In a small planetary reducer, three planet gears turn on bronze bushes under an aluminium roof. The bushes' ends would wear into the roof. A running face is needed between them.

Measured from the gear axis:
- the roof is flat, inside a bore of 38 mm, with a central hole of 18 mm whose edge has a 0.3 mm chamfer;
- the bushes are 6 mm across, on a 10.5 mm orbit, and circle at up to 280 rpm while they spin;
- a sun gear 10 mm over its tips turns in the middle, and a rotor hub 12 mm across comes down to the roof's plane;
- a fixed ring gear, 34.3 mm across its tooth roots and 37.9 mm outside, is pushed up toward the roof;
- up to 0.5 mm of height is free.

The teeth are straight, so end loads are small. Greased for life, -10 to 45 °C. Yearly need: 1,600.

The bushes circle, so their track is a full ring and one flat disc serves all three. It must be hard, smooth and thin. Spring steel strip 0.3 mm thick is bought already hardened. Laser cutting needs no press tool at this number, and deburring leaves edges that can't score the bronze.

The bore is 13 mm: 0.5 mm clear of the rotor hub all round and 1.5 mm clear of the sun. The bushes sweep radii from 7.5 to 13.5 mm, but the roof only begins at 9.3 mm, past the chamfer of its hole. The disc bridges that gap, so the bushes run on an unbroken face.

The outside is 37.7 mm, so it drops into the 38 mm bore with 0.15 mm all round. There its rim lies over the solid part of the ring gear, which traps it against the roof. It needs no screws, tabs or holes.

The part in CadQuery (millimetres):

```python
"""Cup thrust disc. The ring gear holds it against the cup's roof."""

import cadquery as cq

THRUST_T = 0.3
RING_D = 38
CUP_DISC = (13, RING_D - 0.3)

bore, outside = CUP_DISC

result = cq.Workplane("XY").circle(outside / 2).circle(bore / 2).extrude(THRUST_T)
```
